A robot arm's painted shoulder has a round service opening, through which a fitter reaches the joint's screws. It needs a cover that looks like part of the arm.

- The opening is 44 mm across. Its floor is a ledge, open to 41 mm inside.
- From the ledge up to 2 mm above it, the wall has a groove 45.1 mm across.
- The arm's surface here is close to a cylinder of 47 mm radius. Its axis runs parallel to the ledge, 37 mm below it, so the surface is 10 mm above the ledge at the crown and about 4.5 mm at the low sides.
- No screws may show. A fitter opens it with a thin blade, and must be able to put it back.
- It carries no load and is wiped daily.
- 240 a year.

The cover has to continue a curved surface and hold itself, at 240 a year. Powder-printed PA12 gives both without a tool, and it bends enough for snaps. It is painted like the arm.

The rim is 43.5 mm across, 0.25 mm clear all round, and stands on the ledge. The top follows the arm's surface and is a 2.5 mm shell; the rim's wall is 1.5 mm.

Three barbs, each 4 mm wide, have flat faces 22.45 mm from the centre, so their corners reach 22.54 mm. They catch 0.45 mm behind the opening's edge in the middle and 0.54 mm at the corners. The middle stays 0.1 mm off the groove's bottom, but the corners only 0.01 mm: a print that comes out a little large touches there, which presses the barbs lightly inwards. A solid rim would be too stiff to let them pass, so a slit 0.8 mm high and 20 mm long above each barb frees a strip that can flex inwards. The barbs slope on both sides: they ride in under a push, and out again when a blade lifts the cap.

A round rim in a round opening would turn when it is wiped, and a turn of 10 degrees leaves a step of about 0.9 mm at its edge. So a round peg, 2.6 mm thick, reaches 1.2 mm below the rim, midway between two barbs, and stands in a notch of the ledge. Its play lets the cap turn by less than 1 degree, which leaves a step of less than 0.1 mm.

The notch is asked of the arm's designer: 3 mm wide and right through the ledge, under the crown, on the side towards -y. A 3 mm cutter makes it in one plunge, 20.4 mm from the opening's centre, where it clears the opening's wall by 0.1 mm. Without the notch the peg stands on the ledge, and the cap does not seat.

In the 0.25 mm gap alone a blade would meet an upright wall, and the slits lie at least 1.5 mm down. So the rim has a notch in its outside near a low side, 8 mm wide, from the surface down into a slit. It is about 1 mm deep at the surface and 2.5 mm at the slit: its back slopes in under the shell, and a blade that leans on the opening's edge gets about 1.5 mm under it. With an upright back, 1 mm deep, the tip of a 0.4 mm blade would get only about 0.2 mm under.

The part in CadQuery (millimetres):

```python
"""Shoulder cap. Cut from the link's own skin. It seats on the groove's floor; three barbs on slit lengths of its rim click in, ramped both ways so that a blade lifts it out.
A peg in the ledge's notch keeps it from turning, and a notch in the rim lets the blade in under the shell.
The origin lies on the axis of the arm's surface, which runs along y, 37 below the ledge; z points out of the opening."""

import math
from itertools import accumulate
import cadquery as cq

MOUTH = -148.5  # where the joint module seats, along its own axis
CAP_R = 22
SHOULDER_ROWS = [(47, -109.5, -47, -109.5, 47, 2, 2), (47, -94, -47, -94, 47, 2, 2), (42, -78, -47.5, -76, 46.3, 2, 2), (32.5, -63, -49.5, -55, 45.2, 2.1, 2),
                 (25, -53, -54, -28, 45.2, 2.1, 2.2), (23, -49.5, -57, 2, 46.2, 2, 2.4), (24, -48, -51, 31, 47, 2, 2.3), (25.5, -47.3, -23, 46, 47, 2, 2.1),
                 (29, -47, 6, 47, 47, 2, 2), (35, -47, 35, 47, 47, 2, 2)]


def polar(r, degrees):
    return r * math.cos(math.radians(degrees)), r * math.sin(math.radians(degrees))


def half_section(points, width, angle):
    """A piece of the section (radius, z), width to either side, turned about z."""
    return cq.Workplane("XZ").polyline(points).close().extrude(width, both=True).rotate((0, 0, 0), (0, 0, 1), angle)


def rod(d, z0, z1, at=(0, 0)):
    return cq.Workplane("XY", origin=(*at, z0)).circle(d / 2).extrude(z1 - z0)


def smooth_ring(points):
    """A closed curve through 24 points, in three arcs."""
    way = lambda k: ((points[(k + 1) % 24] - points[k - 1]) * 8 - (points[(k + 2) % 24] - points[k - 2])) * (1 / 12)
    return cq.Wire.assembleEdges([cq.Edge.makeSpline((points + points[:1])[k:k + 9], tangents=[way(k), way((k + 8) % 24)], parameters=list(range(9)), scale=False)
                                  for k in (0, 8, 16)])


def hoop_points(a, b, half, full=(2, 2), widest=0.5):
    """A section from the point a to the point b, 2 x half wide along x. full: 2 is an ellipse, 3 fuller."""
    a, b = cq.Vector(*a), cq.Vector(*b)
    middle, points = a + (b - a) * widest, []
    for k in range(24):
        c, s = polar(1, 15 * k)
        n = full[c < 0]
        grow = (abs(c) ** n + abs(s) ** n) ** (-1 / n)
        points.append(middle + ((a if c >= 0 else b) - middle) * abs(c * grow) + cq.Vector(half * s * grow, 0, 0))
    return points


def even(rows, step=8):
    """Rows at even steps, on curves that pass through the given ones and never overshoot them."""
    runs = [(math.dist(a[:2], b[:2]) + math.dist(a[2:4], b[2:4])) / 2 for a, b in zip(rows, rows[1:])]
    rates = [[(v - u) / h for u, v in zip(a, b)] for a, b, h in zip(rows, rows[1:], runs)]
    slopes = [rates[0], *([2 * p * q / (p + q) if p * q > 0 else 0 for p, q in zip(a, b)] for a, b in zip(rates, rates[1:])), rates[-1]]
    starts, count, out = [0, *accumulate(runs)], round(sum(runs) / step), []
    for i in range(count + 1):
        s = starts[-1] * i / count
        k = max(j for j in range(len(runs)) if starts[j] <= s)
        t, h = (s - starts[k]) / runs[k], runs[k]
        out.append([(1 + 2 * t) * (1 - t) ** 2 * a + t * (1 - t) ** 2 * h * p + t * t * (3 - 2 * t) * b + t * t * (t - 1) * h * q
                    for a, b, p, q in zip(rows[k], rows[k + 1], slopes[k], slopes[k + 1])])
    return out


def flowing(rows, wall=0.0):
    """The smooth body through the rows of a link; with a wall, the room inside it, which runs 1 past both ends."""
    grid = [hoop_points((0, *row[:2]), (0, *row[2:4]), row[4], row[5:7]) for row in even(rows)]
    hoops, last = [], len(grid) - 1
    for k, ring in enumerate(grid):
        centre, moved = sum(ring, cq.Vector()) * (1 / 24), []
        square = (ring[0] - ring[12]).cross(ring[6] - ring[18]).normalized()
        for j, p in enumerate(ring):
            along = grid[min(k + 1, last)][j] - grid[max(k - 1, 0)][j]
            along = along if 0 < k < last else square * math.copysign(1, square.dot(along))
            normal = along.cross(ring[(j + 1) % 24] - ring[j - 1]).normalized()
            moved.append(p + normal * math.copysign(wall, normal.dot(centre - p)) + along * (bool(wall) * ((k == last) - (k == 0))))
        hoops.append(smooth_ring(moved))
    return cq.Workplane(obj=cq.Solid.makeLoft(hoops))


CAP_GROOVE = (2 * CAP_R + 1.1, 1.5, 3.5)  # across; from, to over the underside of the ledge, which is 1.5 thick

floor = MOUTH + 184  # the underside of the cap's ledge
r, low, high = CAP_R - 0.25, floor + CAP_GROOVE[1] + 0.05, floor + CAP_GROOVE[2] + 0.15

room = flowing(SHOULDER_ROWS, 2.5).intersect(rod(2 * r - 3, floor, floor + 40))
cap = rod(2 * r, low, floor + 40).intersect(flowing(SHOULDER_ROWS)).cut(room)
for angle in (90, 210, 330):
    slit = half_section([(r - 4.5, high + 0.1), (r + 1, high + 0.1), (r + 1, high + 0.9), (r - 4.5, high + 0.9)], 10, angle)
    barb = half_section([(r - 0.5, low), (r + 0.1, low), (r + 0.7, high - 0.8), (r - 0.1, high), (r - 0.5, high)], 2, angle)
    cap = cap.cut(slit).union(barb)
cap = cap.union(rod(2.6, low - 1.2, low + 1.5, (0, 1.5 - r)))  # the peg
cap = cap.cut(half_section([(r - 2.5, high + 0.5), (r + 1, high + 0.5), (r + 1, high + 6), (r + 0.4, high + 6)], 4, 345))  # the blade's notch, over a slit

result = cap
```
